When a 5.4 kg quadcopter runs nose first into a stone or tussock between its front arms, this part should take the knock before the front edge of its bottom plate, about 100 N at 2 g. Take the craft's centre and the plate's upper face as datum, in mm, nose toward -y. The plate is 3 mm thick, ends at y = -114 and has holes for M3 x 8 screws from below at (±6, -109.5). Hexagonal posts, 6.35 over the corners, rise at (±19, -100). Two upright plates fill x = 12 to 14 on each side; ahead of y = -108 their lower edges are 6.3 up. Between them a tilting camera sweeps down to the same height. 400 a year are wanted, too few for a mould.

Impact and small numbers point to PA12, printed in a powder bed. The part is two wings joined by a low chin.

Each wing closes round a post with a sleeve of 6.8 mm bore and 1.4 mm wall, and runs forward to y = -119, 5 mm ahead of the plate. It is 13 mm high and keeps 0.3 mm from the upright plates, but only 0.2 mm where the sleeve bulges toward them. A 100 N knock is 50 N a side, shared by a screw and, after about 0.25 mm of movement, a post.

The chin is 6 mm high, because the upright plates and the camera leave 6.3 mm. It has two 4 mm holes for heat-set M3 inserts, 4 mm long, and the screws reach 5 mm into these holes. A tongue 21 mm wide extends the chin aft between the upright plates and leaves 2 mm of wall behind the inserts.

The part in CadQuery (millimetres):

```python
"""Nose bumper. Stands on the bottom plate, round the front standoffs; the cheeks lie over its chin."""

import cadquery as cq

CHEEK_T = 2
NOSE_POST = (19, -100)
INSERT_D = 4
NOSE_INSERT = (6, -109.5)
HOLDER_W = 24
CHEEK_X = HOLDER_W / 2 + CHEEK_T / 2
BUMPER_H, BUMPER_SLEEVE, SLEEVE_BORE, BUMPER_PLAY = 13, 9.6, 6.8, 0.3
BUMPER_WING = [(23.6, -101.5), (21, -110), (15.5, -119)]
CHIN_BACK, CHIN_FRONT, CHIN_H, CHIN_TONGUE = -110, -117, 6, (21, 4.5)
UP = (True, True, False)


def pair(x, y):
    return [(x, y), (-x, y)]


inside = CHEEK_X + CHEEK_T / 2 + BUMPER_PLAY
wing = (
    cq.Workplane("XY")
    .polyline([(inside, NOSE_POST[1]), (inside, BUMPER_WING[-1][1]), *BUMPER_WING[::-1]])
    .close()
    .extrude(BUMPER_H)
)
sleeve = cq.Workplane("XY").pushPoints([NOSE_POST]).circle(BUMPER_SLEEVE / 2).extrude(BUMPER_H)
bore = cq.Workplane("XY").pushPoints([NOSE_POST]).circle(SLEEVE_BORE / 2).extrude(BUMPER_H)
side = wing.union(sleeve).cut(bore)

chin = (
    cq.Workplane("XY")
    .box(2 * inside, CHIN_BACK - CHIN_FRONT, CHIN_H, centered=UP)
    .translate((0, (CHIN_BACK + CHIN_FRONT) / 2, 0))
)
tongue = (
    cq.Workplane("XY")
    .box(*CHIN_TONGUE, CHIN_H, centered=UP)
    .translate((0, CHIN_BACK + CHIN_TONGUE[1] / 2, 0))
)
inserts = cq.Workplane("XY").pushPoints(pair(*NOSE_INSERT)).circle(INSERT_D / 2).extrude(CHIN_H)

bumper = chin.union(tongue).union(side).union(side.mirror("YZ")).cut(inserts)

result = bumper
```
